- Connects one end of a CR123A cell in a camera's battery bay; the same job is done at both ends.
- Cell: 17 mm across, 34.5 mm long, lying on a shelf with its axis 8.5 mm above it. The plus end has a nub 5.6 mm across.
- The user pushes the cell in sideways, across its own axis.
- Fixing: a boss in the shelf for a 1.6 mm screw, 4.75 mm beyond the cell's end. Two ribs, 4.6 mm apart and 0.8 mm high, stand beside it.
- It must press on the cell and carry 1.5 A. A lead is soldered on.
- 400,000 a year.

One strip does the work of terminal and spring. It is stamped from 0.25 mm stainless spring steel 301 and nickel plated for contact and solder.

The strip is 4.5 mm wide and fits between the ribs, so a single screw through a 1.9 mm hole is enough. It bends up by 82°, and after 8.6 mm bends back by 30°. This rounded crown meets the cell 9.8 mm above the shelf, still on the nub.

The cell arrives from the side and would catch a bare edge. Wings on both sides of the upright are therefore bent back by 35° as ramps. All bends have an inside radius of 1 mm, four times the thickness.

The pressure is missing: the crown stands 4.75 mm from the hole, exactly at the end of a 34.5 mm cell. That is the longest CR123A; the shortest is about 1 mm less, which takes 0.5 mm from the spring at each end. Upright, first bend and the foot up to the screw's head together give roughly 3 N/mm, so the first bend must be set about 1.2 mm forward: 0.7 mm is then left for 2 N on the shortest cell, and the longest gets 3.6 N. With a lever of 9.6 mm that stresses the strip to about 740 MPa, so the 301 must be full hard (yield 965 MPa).

The part in CadQuery (millimetres):

```python
"""Contact."""

import math
import cadquery as cq

CLEAR = 1.9
LEAF_R = 1
CONTACT_T, CONTACT_W, CONTACT_STEPS, CONTACT_HOLE = 0.25, 4.5, [4.5, 82, 8.6, 30, 2], 2.2
WING_STEPS, WING_W, WING_AT = [0.75, 35, 2.2], 4, 6.2  # the contact's flared sides lead the cell in


def polar(r, angle, about=(0, 0)):
    return about[0] + r * math.cos(math.radians(angle)), about[1] + r * math.sin(math.radians(angle))


def bent(steps, t, width, radius):
    """A strip along x: lengths with bends between them, which fold up."""
    at, heading, back = (0, 0), 0, []
    outline = cq.Workplane("XZ").moveTo(*at)
    for k, step in enumerate(steps):
        start = polar(t, heading + 90, at)
        if k % 2:
            centre = polar(radius + t, heading + 90, at)
            middle = heading + step / 2 - 90
            heading += step
            at = polar(radius + t, heading - 90, centre)
            outline = outline.threePointArc(polar(radius + t, middle, centre), at)
            back.append((polar(radius, middle, centre), start))
        else:
            at = polar(step, heading, at)
            outline = outline.lineTo(*at)
            back.append((start,))
    outline = outline.lineTo(*polar(t, heading + 90, at))
    for points in reversed(back):
        outline = outline.threePointArc(*points) if len(points) == 2 else outline.lineTo(*points[0])
    return outline.close().extrude(width / 2, both=True)


foot, angle = CONTACT_STEPS[:2]
x, z = polar(LEAF_R + CONTACT_T, angle - 90, (foot, LEAF_R + CONTACT_T))
contact = bent(CONTACT_STEPS, CONTACT_T, CONTACT_W, LEAF_R)
wing = bent(WING_STEPS, CONTACT_T, WING_W, LEAF_R).translate((CONTACT_W / 2 - 0.5, 0, 0))
for turn in (90, -90):
    contact = contact.union(
        wing.rotate((0, 0, 0), (0, 0, 1), turn)
        .translate((WING_AT, 0, 0))
        .rotate((0, 0, 0), (0, 1, 0), -angle)
        .translate((x, 0, z))
    )
contact = contact.cut(cq.Workplane("XY", origin=(CONTACT_HOLE, 0, -1)).circle(CLEAR / 2).extrude(2))

result = contact
```
